We need the floor pan of a submerged pool robot on tracks, 20,000 a year. Measured from the ground midway between the axles, which lie at y ±155 and z 87 (x right, y forward, z up), a sealed motor box stands on it at (±116, -166) and (±112, -58), z 28. A lift-out filter basket rests at z 33, held by 15 x 3 mm magnets at (±70, 22), and draws water through an opening of 148 x 34 mm centred at y 81. Side plates bear on it at x ±146 and pass on the tracks' pull, 56 N an axle. The upper shell meets it at z 46 in the tail and z 89.5 at the nose. A 90 mm brush turns under the nose about y 203.8, z 42.6. Its centre support is screwed to the nose from below at (0, 189) and (0, 221). A water sensor stands in the nose at (-75, 197), z 103, and the room under the shell's handle drains through it at (±30, 214). The pan's underside also takes a 40 mm magnetic safety cap at (-88, -150), which keeps the robot off while it is in place, two drain flaps in the tail at x ±95.5, a rubber strip behind the inlet on four pegs at y 50, and 17.2 mm plugs, welded in under the magnets to keep them dry. A rubber seal fits round the inlet, under the basket. The robot may be hauled out nose up and full of water, which puts 210 N between shell and pan. It must drain then, and clear the ground by 15 mm in use.

The pan sees chlorine, sun and knocks, so it is moulded in ASA with 3 mm walls and a grid of 1.8 mm ribs. Its underside lies 21 mm above the ground. The nose rises to z 89.5 as a tunnel, 1.9 mm over the brush's tips.

Hollow bosses meet the motor box at z 28. Two more reach z 33 under the basket, where each magnet sits below a 1.3 mm skin, in a pocket open from below. The inlet is 142 x 28 mm, a little smaller than the basket's, so its edge doesn't catch debris.

Each side has upright walls with eight bosses for its side plate. At least one lies beyond each axle, where the track's pull would lever the plate's end off the pan. Slides form these bosses. Eight screw wells hold the shell, at 210 / 8 = 26 N each if they share evenly. Behind each of the two tail flaps, three holes reach within about 10 mm of the lowest point inside when the robot hangs by its nose.

The part in CadQuery (millimetres):

```python
"""Base."""

import math
import cadquery as cq

UP = (0, 0, 1)
DOWN = (0, 0, -1)
SIDES = (1, -1)


def both(places):
    """Places on the right side, and their mirror images."""
    return [(side * x, *rest) for side in SIDES for x, *rest in places]


WALL = 3.0
THIN = 2.5
DRAFT = 0.6
BOSS, PILOT, CLEAR = 7.4, 2.7, 3.9                      # for 3.5 mm thread-forming screws
SMALL_BOSS = 6.2
SMALL_PILOT = 2.2
PEG = 4.0
WELL_D, WELL_WALL = 7.6, 2.0                            # screw wells, at their narrow end
HULL_X = 146
FLOOR_Z, SEAM_Z, NOSE_Z = 21, 46, 89.5                  # the seam runs right across the tail
KEEL_Y, KEEL_R = -186.5, 34
KEEL_FLARE = [(133, 0), (141, -1), (147, -5)]
TUNNEL_Y, TUNNEL_R, NOSE_Y = 147, 30, 231.2
FINGER_DRAINS = both([(30, 214)])
FLAP_X, FLAP_W, FLAP_TOP, FLAP_END, FLAP_T = 95.5, 69, 41, -176, 2
FLAP_PEGS = [(x, -181) for x in (-22, 0, 22)]
TOWERS = [(55, -202, 146, 27), (136, -200, 118, 22), (121, 110, 132, 21), (61, 219, 106, 24)]   # x, y, top, depth of the pilot hole in the shell's boss over it
RAIL_X = 132                                            # the base's side walls
TAIL_SCREW, NOSE_SCREW = (-186, 102), (212, 98)         # beyond the stub axles, these hold a side plate's ends against the track's pull
PLATE_SCREWS = [TAIL_SCREW, (-170, 46), (-55, 46), (-5, 108), (45, 46), (110, 108), (130, 46), NOSE_SCREW]      # (y, z)
TAIL_SEAT, NOSE_SEAT = TAIL_SCREW[0] - 6, (NOSE_SCREW[0] - 10, NOSE_SCREW[0] + 10)      # the drafted floor under their bosses reaches this far
STUB_WEB = 37                                           # a web at each end of the brush tunnel shuts the hollow front stub axle off from it
SUPPORT_SCREWS = (189, 221)
INLET_X, INLET_Y = 76, (62, 100)
SEAL_RIB = 4.6
SEAL_RIB_Z = 28.5
DEFLECTOR_Y, DEFLECTOR_PEGS = 50, (-90, -30, 30, 90)
KEY_AT = (-88, -150)
KEY_R = 20
KEY_H = 4.5
WATER_SENSOR_AT = (-75, 197, 103)
BOX_Z = 28
BOX_FEET = both([(116, -166), (112, -58)])
LOW_LANE_X, LOW_LANE_Z, LOW_FORKS_Y = -108, 33.2, (22, 80)              # the water sensor's lead runs here along the floor, between forks
BASKET_Z = 33
MAGNETS, MAGNET_D, MAGNET_H, MAGNET_SKIN = both([(70, 22)]), 15, 3, 1.3
PLUG_D = 17.2


def lean(length, draft=DRAFT):
    return abs(length) * math.tan(math.radians(draft))


def rod(at, way, d, length):
    return cq.Solid.makeCylinder(d / 2, length, cq.Vector(at), cq.Vector(way))


def post(at, way, d, length, draft=DRAFT):
    """A drafted boss or core: d across at its free end, growing toward its root."""
    return cq.Solid.makeCone(d / 2, d / 2 + lean(length, draft), length, cq.Vector(at), cq.Vector(way))


def pilot_hole(at, way, d, depth):
    """A drafted core pin for a thread-forming screw."""
    return cq.Solid.makeCone(d / 2 + 0.06, d / 2 + 0.06 - lean(depth), depth, cq.Vector(at), cq.Vector(way))


def rect(x0, x1, y0, y1):
    return [(x0, y0), (x1, y0), (x1, y1), (x0, y1)]


def contour(points, r=0.0, grow=0.0, z=0.0, on="XY"):
    """A closed outline with corners of radius r (or a point's own, as its third number), moved outward by grow."""
    p = [cq.Vector(x, y) for x, y, *_ in points]
    hand = math.copysign(1, sum(a.x * b.y - b.x * a.y for a, b in zip(p, p[1:] + p[:1])))
    corners = []
    for a, b, c, given in zip(p[-1:] + p, p, p[1:] + p[:1], points):
        u, v = (b - a).normalized(), (c - b).normalized()
        turn = u.cross(v).z
        corner = b + cq.Vector(u.y + v.y, -u.x - v.x) * (hand * grow / (1 + u.dot(v)))
        radius = given[2] if len(given) > 2 else r
        back = radius and (radius + grow * math.copysign(1, turn * hand)) * abs(turn) / (1 + u.dot(v))
        corners.append((corner - u * back, corner + v * back, back))
    last = corners[-1][1]
    outline = cq.Workplane(on).workplane(offset=z).moveTo(last.x, last.y)
    for start, end, back in corners:
        outline = outline.lineTo(start.x, start.y)
        if back:
            outline = outline.tangentArcPoint((end.x, end.y), relative=False)
    return outline.close()


def prism(points, z0, z1, draft=0.0, r=0.0, grow=0.0, on="XY"):
    """An outline at z0, extruded to z1; it narrows by its draft on the way."""
    first = contour(points, r, grow, z0, on)
    if not draft:
        return first.extrude(z1 - z0).val()
    second = contour(points, r, grow - lean(z1 - z0, draft), z1, on)
    return cq.Solid.makeLoft([first.val(), second.val()], True)


ALONG_X, ALONG_Y = "YZ", "XZ"      # outlines in (y, z) along x, and in (x, z) along -y


def rib(a, b, z0, z1, t, on="XY"):
    """A drafted rib from a to b, t thick at its root z0."""
    n = cq.Vector(a[1] - b[1], b[0] - a[0]).normalized() * (t / 2)
    return prism([(a[0] + n.x, a[1] + n.y), (b[0] + n.x, b[1] + n.y), (b[0] - n.x, b[1] - n.y), (a[0] - n.x, a[1] - n.y)], z0, z1, DRAFT, on=on)


def cheek(profile, x, z0, t0, z1, t1):
    """An upright plate at x with an outline in (y, z), t0 thick at z0 and t1 at z1."""
    wedge = prism([(x - t0 / 2, z0), (x + t0 / 2, z0), (x + t1 / 2, z1), (x - t1 / 2, z1)], -300, 300, on=ALONG_Y)
    return prism(profile, x - 5, x + 5, on=ALONG_X).intersect(wedge)


def keel_line(inset, shift=0.0):
    """The base's section in (y, z): round tail, floor, brush tunnel."""
    tail, floor, nose = KEEL_Y - KEEL_R + inset + shift, FLOOR_Z + inset, NOSE_Z + inset
    return [(tail, 170), (tail, floor, KEEL_R - inset), (TUNNEL_Y - inset, floor, 6 - inset), (TUNNEL_Y + 3 - inset, nose, TUNNEL_R + inset), (270, nose), (270, 170)]


def keel(inset=0.0):
    """The solid over the base's underside; its tail flares into the fenders."""
    middle = prism(keel_line(inset), -KEEL_FLARE[0][0], KEEL_FLARE[0][0], on=ALONG_X)
    ends = [cq.Solid.makeLoft([contour(keel_line(inset, shift), z=side * x, on=ALONG_X).val() for x, shift in KEEL_FLARE], True) for side in SIDES]
    return middle.fuse(*ends).clean()


def flap_outline(x, grow=0.0):
    """A drain flap's outline, carried through the tail along y."""
    return prism([(x - FLAP_W / 2, 10), (x + FLAP_W / 2, 10), (x + FLAP_W / 2, FLAP_TOP, 12), (x - FLAP_W / 2, FLAP_TOP, 12)], -FLAP_END - grow, 240, grow=grow, on=ALONG_Y)


def keel_skin(inset):
    return prism(keel_line(inset), -140, 140, on=ALONG_X)


INLET = rect(-INLET_X, INLET_X, *INLET_Y)


def base_wells():
    """x, y, height of the seat, and the height at which the well opens."""
    return [(x, y, z, NOSE_Z if y > TUNNEL_Y else FLOOR_Z) for x, y, z, _ in both(TOWERS)]


room = keel(WALL)
room = room.cut(*(flap_outline(x, THIN).cut(keel_skin(FLAP_T + THIN)) for x in (FLAP_X, -FLAP_X))).clean()
room = room.cut(*(post((x, y, z + 2), DOWN, WELL_D + 2 * WELL_WALL, z + 2 - mouth) for x, y, z, mouth in base_wells())).clean()
room = room.cut(
    *(post((x, y, BOX_Z), DOWN, 13, 6) for x, y in BOX_FEET),
    *(post((x, y, BASKET_Z), DOWN, PLUG_D + 3.8, 11) for x, y in MAGNETS),
    *(post((0, y, NOSE_Z + 13), DOWN, BOSS, 12) for y in SUPPORT_SCREWS),
    post(WATER_SENSOR_AT, DOWN, SMALL_BOSS, 12),
    post((*KEY_AT, BOX_Z), DOWN, 2 * (KEY_R + THIN), 6),
    prism(INLET, FLOOR_Z + 1, BASKET_Z + 5, 1, 6, -2.6),
).clean()
for side in SIDES:      # side walls, with the bosses for the side plates
    tail, tail_top, nose, nose_top = TOWERS[1][1] + 2, TAIL_SCREW[1] + 5, NOSE_SCREW[0], NOSE_SCREW[1] + 5       # at the tail the wall rises, and joins a screw well
    wall = [(tail, 22), (TUNNEL_Y, 22), (TUNNEL_Y, 58), (122, 116), (-18, 116), (-30, 56), (-166, 56), (TAIL_SCREW[0] + 6, tail_top), (tail, tail_top)]
    room = room.cut(
        cheek(wall, side * (RAIL_X + 1.5), 22, 4, 116, 2),
        cheek([(nose - 9, NOSE_Z + 2), (nose + 9, NOSE_Z + 2), (nose + 5, nose_top), (nose - 5, nose_top)], side * (RAIL_X + 1.5), NOSE_Z + 2, 2.8, nose_top, THIN),
    ).clean()
    room = room.cut(*(post((side * HULL_X, y, z), (-side, 0, 0), BOSS, HULL_X - RAIL_X - 1.5) for y, z in PLATE_SCREWS)).clean()
room = room.cut(
    *(rib((-RAIL_X - 1, y), (RAIL_X + 1, y), FLOOR_Z + 2, BOX_Z, 1.8) for y in (-145, -110, -75)),
    *(rib((-RAIL_X - 1, y), (RAIL_X + 1, y), FLOOR_Z + 2, BASKET_Z - 2, 1.8) for y in (4, 40, 118)),
    *(rib((x, -174), (x, -40), FLOOR_Z + 2, BOX_Z, 1.8) for x in (-80, -40, 0, 40, 80)),
    *(rib((x, -36), (x, 53), FLOOR_Z + 2, BASKET_Z - 2, 1.8) for x in (-45, 45)),
    *(rib((LOW_LANE_X + dx, y - 5), (LOW_LANE_X + dx, y + 5), FLOOR_Z + 2, LOW_LANE_Z + 4, 2) for dx in (-2.8, 2.8) for y in LOW_FORKS_Y),       # forks for a lead
    prism(INLET, FLOOR_Z + 2, SEAL_RIB_Z, DRAFT, 6, SEAL_RIB).cut(prism(INLET, FLOOR_Z + 1, SEAL_RIB_Z + 1, -DRAFT, 6, SEAL_RIB - 1.8)),
).clean()

base = keel()
web = [(TUNNEL_Y, NOSE_Z + 1 - STUB_WEB), (TUNNEL_Y + STUB_WEB, NOSE_Z + 1), (TUNNEL_Y, NOSE_Z + 1)]
base = base.fuse(*(cheek(web, side * (HULL_X - THIN / 2), NOSE_Z + 1 - STUB_WEB, THIN - 2 * lean(STUB_WEB), NOSE_Z + 1, THIN) for side in SIDES)).clean()
base = base.intersect(cq.Solid.makeBox(2 * HULL_X, NOSE_Y + 240, 160, cq.Vector(-HULL_X, -240, 0))).clean()
base = base.cut(room).clean()
base = base.cut(prism([(-240, SEAM_Z), (-212, SEAM_Z), (-212, 170), (-240, 170)], -150, 150, on=ALONG_X)).clean()
base = base.cut(*(flap_outline(x, 0.4).cut(keel_skin(FLAP_T)) for x in (FLAP_X, -FLAP_X))).clean()
base = base.cut(
    *(prism([(side * (RAIL_X + 3.5), z), (side * 150, z - 0.3), (side * 150, z + 0.5), (side * (RAIL_X + 3.5), z + 0.5)], -front, -rear, on=ALONG_Y)
      for side in SIDES for rear, front, z in ((TAIL_SEAT, 140, FLOOR_Z + WALL), (*NOSE_SEAT, NOSE_Z + WALL))),
).clean()
base = base.fuse(
    *(rib((y, (NOSE_Z if y > TUNNEL_Y else FLOOR_Z) + 2), (y, z), side * (RAIL_X + 1.5), side * (HULL_X - 0.5), 2, ALONG_X) for side in SIDES for y, z in PLATE_SCREWS),       # gussets under the bosses
).clean()
base = base.cut(
    *(post((x, y, z - THIN), DOWN, WELL_D, z - mouth, 0.5) for x, y, z, mouth in base_wells()),
    *(post((x, y, z), UP, BOSS + 0.4, 3, 8) for x, y, z, _ in base_wells()),
    *(post((x, y, BOX_Z - THIN), DOWN, WELL_D, 6) for x, y in BOX_FEET),
    *(post((x, y, BASKET_Z - MAGNET_SKIN - MAGNET_H), DOWN, PLUG_D + 0.1, 9) for x, y in MAGNETS),
    *(rod((x, y, BASKET_Z - MAGNET_SKIN), DOWN, MAGNET_D + 0.3, MAGNET_H) for x, y in MAGNETS),
    post((*KEY_AT, FLOOR_Z + KEY_H), DOWN, 2 * KEY_R, 8),
    prism(INLET, FLOOR_Z - 1, BASKET_Z + 6, 1, 6, -5),
    *(prism(rect(x + dx - 8, x + dx + 8, -207, -189), 45, FLOOR_Z, -1, 3) for x in (FLAP_X, -FLAP_X) for dx in (-19, 0, 19)),
).clean()
base = base.cut(
    *(rod((x, y, z + 1), DOWN, CLEAR, 5) for x, y, z, _ in base_wells()),
    *(rod((x, y, BOX_Z + 1), DOWN, CLEAR, 5) for x, y in BOX_FEET),
    *(pilot_hole((side * HULL_X, y, z), (-side, 0, 0), PILOT, 12) for side in SIDES for y, z in PLATE_SCREWS),
    *(pilot_hole((0, y, NOSE_Z), UP, PILOT, 11.5) for y in SUPPORT_SCREWS),
    pilot_hole(WATER_SENSOR_AT, DOWN, SMALL_PILOT, 11),
    *(rod((x, y, NOSE_Z), UP, 5, WALL) for x, y in FINGER_DRAINS),
    *(rod((x + dx, y, FLOOR_Z), UP, PEG, 6) for x in (FLAP_X, -FLAP_X) for dx, y in FLAP_PEGS),
    *(rod((x, DEFLECTOR_Y, FLOOR_Z), UP, PEG, 4) for x in DEFLECTOR_PEGS),
).clean()

result = cq.Workplane(obj=base)
```
